- Job: hangs a wall cabinet of up to 35 kg on a hook. The cabinet is lifted on from above.
- Hook: an upturned steel tongue, 110 mm wide, 5 mm thick and 35 mm high above its root, with 6 mm between it and the wall. The weight rests on the tongue's tip, and the cabinet's top pulls away from the wall.
- Cabinet: a flat back of 1.2 mm steel, held parallel to the wall at 18 mm by rubber feet near its lower edge. It is painted once everything is attached.
- Nothing may pass through the back, since live wiring lies behind it.
- Room on the back: 180 mm wide, 60 mm high.
- Indoors, up to 40 °C.
- 1,200 a year.

The part has to reach behind the tongue and rest on its tip, so it is a pocket, open downward. Its plate goes into the 6 mm gap at the wall. The pocket stands 14 mm off the cabinet in 2 mm sheet, which leaves 12 mm inside. That is 18 − 6, so the plate meets the tongue when the cabinet hangs upright.

Inside, it is 117 mm wide, and 113 mm between the bend radii, which clears the 110 mm tongue. It is 29.5 mm high inside, so the plate's lower edge stays 5.5 mm above the hook's root.

The roof carries the weight. Even as a cantilever from its weld, with the load at the full 12 mm, it sees 343 N × 12 mm over 112 mm of 2 mm sheet, or 55 MPa.

I cut it from DC01 and fold the roof first, then the sides, which run past their bends, up level with the roof's top. A 2.3 mm slot stays open between roof and side at each upper corner; the sum above counts on no help from the sides. The free edges lie flat on the cabinet and are welded from outside, so nothing pierces the back. It is painted with the cabinet.

The part in OpenSCAD (millimetres):

```openscad
// Hanger. A pocket, open downward, that drops over the hook of the wall rail.

$fn = 96;

HANGER_W = 121;
HANGER_H = 31.5;
HANGER_DEPTH = 14;
HANGER_T = 2;

HANGER_FLAT = [HANGER_W - 4 * HANGER_T, HANGER_H - 2 * HANGER_T];

t = HANGER_T;
high = HANGER_DEPTH - 2 * HANGER_T;
end = HANGER_FLAT[1] - 0.3;
roof_w = HANGER_FLAT[0] - 0.6;  // a relief stays open where the bends meet

// A right-angle bend and the flat shape beyond it, whose base lies on its own y = 0.
// The base runs from x = start over length. The origin lies on the inside face where
// the parent's flat ends: x along the bend, y out over the edge, z the way it folds.
module flange(start, length, t) {
    translate([start, 0, 0])
        rotate([90, 0, 90])
            linear_extrude(length)
                intersection() {
                    translate([0, t])
                        difference() {
                            circle(2 * t);
                            circle(t);
                        }
                    translate([0, -t])
                        square(2 * t);
                }
    translate([0, 2 * t, t])
        rotate([90, 0, 0])
            linear_extrude(t)
                children();
}

// The flat of the roof.
module roof() {
    translate([-roof_w / 2, 0])
        square([roof_w, high]);
}

// The flat of one side; it runs on past its bend, level with the roof's top, and leaves a 2.3 mm slot beside the roof.
module wall() {
    polygon([[0, 0], [end, 0], [end, t], [HANGER_H, t], [HANGER_H, high], [0, high]]);
}

module side() {
    translate([-HANGER_FLAT[0] / 2, 0, t])
        rotate([0, 0, 90])
            flange(0, end, t)
                wall();
}

module hanger() {
    union() {
        translate([-HANGER_FLAT[0] / 2, 0, 0])
            cube([HANGER_FLAT[0], HANGER_FLAT[1], t]);
        translate([0, HANGER_FLAT[1], t])
            flange(-roof_w / 2, roof_w, t)
                roof();
        side();
        mirror([1, 0, 0])
            side();
    }
}

hanger();
```
